A wheel unit slides up and down on four upright pins under a 35 mm steel plate. Your part holds each pin's bearing bush below that plate, and it is also the bump stop.

Datum is the plate's underside, downward positive:
- Bush: bought, bronze, 90 mm outside, 120 long, for an 80 mm pin.
- A round boss of 110 mm diameter surrounds the pin on the moving part. Its top face is at 116 at normal height. Travel must stop after 25 mm upward.
- The plate's hole is cut to suit you. Nothing may stand above the plate's top face.

Each pin passes on up to 8 kN sideways and 6 kNm of tilting from the wheels' pull. If the oil that carries the cart is lost, 150 kN could land on one sleeve. Quantity: 384 a year.

The boss rises from 116 to 91 mm before it must stop, so the sleeve hangs 91 mm below the plate. With 35 mm inside the plate, its length is 126 mm. The 120 mm bush sits 3 mm back from each end, so the sleeve takes the bump and the bronze doesn't.

The body is 110 mm outside, like the boss it lands on. After chamfers the ring of contact is about 2,500 mm², and 150 kN gives 60 MPa.

Above the shoulder, a neck of 104.8 mm enters the plate. The shoulder only sets the height, as little of its face is left between the chamfers. A weld round the neck, 10 mm deep, carries the bump. It fills a bevel cut in the top edge of the plate's hole, and is ground flush so that nothing stands above the plate: 150 kN / (π × 104.8 × 10) is 46 MPa. The neck is the weakest section: 6 kNm on 51,500 mm³ is about 116 MPa, fine for weldable S355.

I turn it from hollow bar, which saves drilling out a 90 mm core. The bore is finished after welding, all four of a unit in one set-up, so the pins run parallel.

The model, in FreeCAD:

```python
"""Guide sleeve. z = 0 is its lower end, which lands on the boss, and z points up; the plate's underside is at z = 91."""

import FreeCAD as App
import Part
from FreeCAD import Vector

DECK_TOP = 900
DECK_T = 20
DECK_Z = DECK_TOP - DECK_T
BAR_H = 78
SHIM_T = 2
STROKE = 25
WELD_FIT = 0.2
TABLE_Z = 455
TABLE_T = 40
PILOT = 3
RING_H = 75
RING_Z = TABLE_Z + TABLE_T - PILOT
SEAT_T = 40
SEAT_Z = RING_Z + RING_H - PILOT
MOUNT_T = 35
MOUNT_TOP = DECK_Z - BAR_H - SHIM_T
MOUNT_Z, SPRING_Z = MOUNT_TOP - MOUNT_T, SEAT_Z + SEAT_T
RIDE = MOUNT_Z - SPRING_Z
SLEEVE_D = 110
SLEEVE_NECK = 105
GUIDE_BUSH_D = 90
BOSS_H = 45
SLEEVE = [(SLEEVE_D, RIDE - STROKE - BOSS_H), (SLEEVE_NECK - WELD_FIT, MOUNT_T)]
SLEEVE_L = sum(length for _, length in SLEEVE)


def stepped(steps, lead, side=1):
    """Corners (r, z) of a shaft (side 1) or a bore (side -1) from (diameter, length) steps, chamfered at each proud edge."""
    points, z = [], 0
    for k, (d, length) in enumerate(steps):
        drops = [side * (d - steps[n][0]) / 2 if 0 <= n < len(steps) else 9 * lead for n in (k - 1, k + 1)]
        first, last = (min(lead, round(drop / 2, 1)) if drop > 0 else 0 for drop in drops)
        points += [(d / 2 - side * first, z), (d / 2, z + first)] if first else [(d / 2, z)]
        z += length
        points += [(d / 2, z - last), (d / 2 - side * last, z)] if last else [(d / 2, z)]
    return points


def half_section(*points):
    corners = [Vector(r, 0, z) for r, z in points]
    return Part.Face(Part.makePolygon(corners + corners[:1]))


def turned(outside, bore, lead=1):
    """The half section of a turned piece."""
    return half_section(*stepped(outside, lead), *stepped(bore, lead, -1)[::-1])


sleeve = turned(SLEEVE, [(GUIDE_BUSH_D, SLEEVE_L)]).revolve(Vector(0, 0, 0), Vector(0, 0, 1), 360)

result = sleeve
Part.show(result)
```
